Wanted: the small gear that turns the ball-lifting wheel of a wooden marble machine.

- The wheel has 50 involute teeth of module 1.7 and 20° pressure angle, 3 mm thick. They are shifted inwards by 0.4 modules and thinned by 0.35 mm for backlash. Tips lie at 43.2 mm radius, roots at 40.0 mm.
- The axes are 50.15 mm apart.
- The gear sits on a flat key, 9 mm wide and 3 ± 0.2 mm thick, between two 13 mm spacers, and is glued to all three.
- Torque is about 1 N·mm in normal running, 60 lasting and 300 if the motor stalls.
- The motor turns it one way only, at 40 rpm in short pulses, dry and indoors.
- 3,000 a year.

The axes and the module fix the number of teeth: 2 × 50.15 / 1.7 − 50 = 9. With so few, unshifted teeth would be fouled by the wheel's tips. The pinion is shifted out by 0.4 modules, which matches the wheel and keeps the centre distance. Its tips lie at 9.7 mm radius and its roots at 6.5 mm, with 0.4 mm clearance to the wheel's roots.

It is laser-cut from 3 mm MDF, which has no grain, so all nine teeth are equally strong. A tooth is 2.9 mm thick at its root. At 60 N·mm it sees about 6.2 × 3.1 / (3 × 2.9² / 6) = 4.6 MPa. At stall that becomes 23 MPa, close to what thin MDF bears, so a jammed wheel is its weak point.

The key slot is 8.92 mm long for a press fit, and leaves 1.8 mm of wood under the roots.

CAD program (FreeCAD, mm):

```python
"""Pinion."""

from math import acos, cos, degrees, pi, radians, sin, tan

import FreeCAD as App
import Part
from FreeCAD import Vector

T, SCATTER = 3, 0.2  # every wooden piece; MDF to EN 622-1 is that much thicker or thinner
GRIP = 0.08  # a slot is this much shorter than the key that is pressed into it
RIB_R, RIB_INSET = 1.5, 1.1  # a slot takes the thickest sheet, and crush ribs on its sides centre the thinnest
MODULE, PRESSURE_ANGLE = 1.7, 20
WHEEL_TEETH, PINION_TEETH = 50, 9
SHIFT, ADDENDUM, DEDENDUM = 0.4, 0.8, 1.05  # in modules
MESH_ANGLE = -30.3  # from the wheel's axis to the pinion's
WHEEL_TURN, CRANK_TURN = -2.7, 90  # how the two keys stand, anticlockwise from the front
PINION_KEY_W = 9


def polar(radius, angle):
    return Vector(radius * cos(radians(angle)), radius * sin(radians(angle)), 0)


def key_slot(width, grip=GRIP):
    """The slot for a flat key or tab of that width: tight at its ends, with crush ribs and room for glue along its sides."""
    rib_xs = (RIB_INSET - width / 2, width / 2 - RIB_INSET) if width > 4 * RIB_INSET else (0,)
    length, height = width - grip, T + SCATTER
    slot = Part.makeBox(length, height, T, Vector(-length / 2, -height / 2, 0))
    ribs = [
        Part.makeCylinder(RIB_R, T, Vector(x, side * ((T - SCATTER) / 2 + RIB_R), 0))
        for x in rib_xs
        for side in (1, -1)
    ]
    return slot.cut(ribs)


def gear_sketch(teeth, shift, backlash, first):
    """Involute teeth, the first at that angle; each flank is an arc from a foot inside the base circle through two points of the involute."""
    pitch = MODULE * teeth / 2
    base = pitch * cos(radians(PRESSURE_ANGLE))
    tip, root = pitch + MODULE * (shift + ADDENDUM), pitch + MODULE * (shift - DEDENDUM)
    thick = MODULE * (pi / 2 + 2 * shift * tan(radians(PRESSURE_ANGLE))) - backlash

    def half(r):
        involute = lambda radius: tan(acos(base / radius)) - acos(base / radius)
        return degrees(thick / (2 * pitch) + involute(pitch) - involute(max(r, base)))

    flank = (root, (root + tip) / 2, tip)
    edges = []
    for k in range(teeth):
        at = first + 360 * k / teeth
        edges += [
            Part.Arc(*(polar(r, at - half(r)) for r in flank)).toShape(),
            Part.LineSegment(polar(tip, at - half(tip)), polar(tip, at + half(tip))).toShape(),
            Part.Arc(*(polar(r, at + half(r)) for r in reversed(flank))).toShape(),
            Part.LineSegment(polar(root, at + half(root)), polar(root, at + 360 / teeth - half(root))).toShape(),
        ]
    return Part.Face(Part.Wire(edges))


in_mesh = MESH_ANGLE + 180 + 180 / PINION_TEETH + (MESH_ANGLE - WHEEL_TURN) * WHEEL_TEETH / PINION_TEETH
pinion = gear_sketch(PINION_TEETH, SHIFT, 0, in_mesh - CRANK_TURN).extrude(Vector(0, 0, T))
pinion = pinion.cut(key_slot(PINION_KEY_W))

result = pinion
Part.show(result)
```
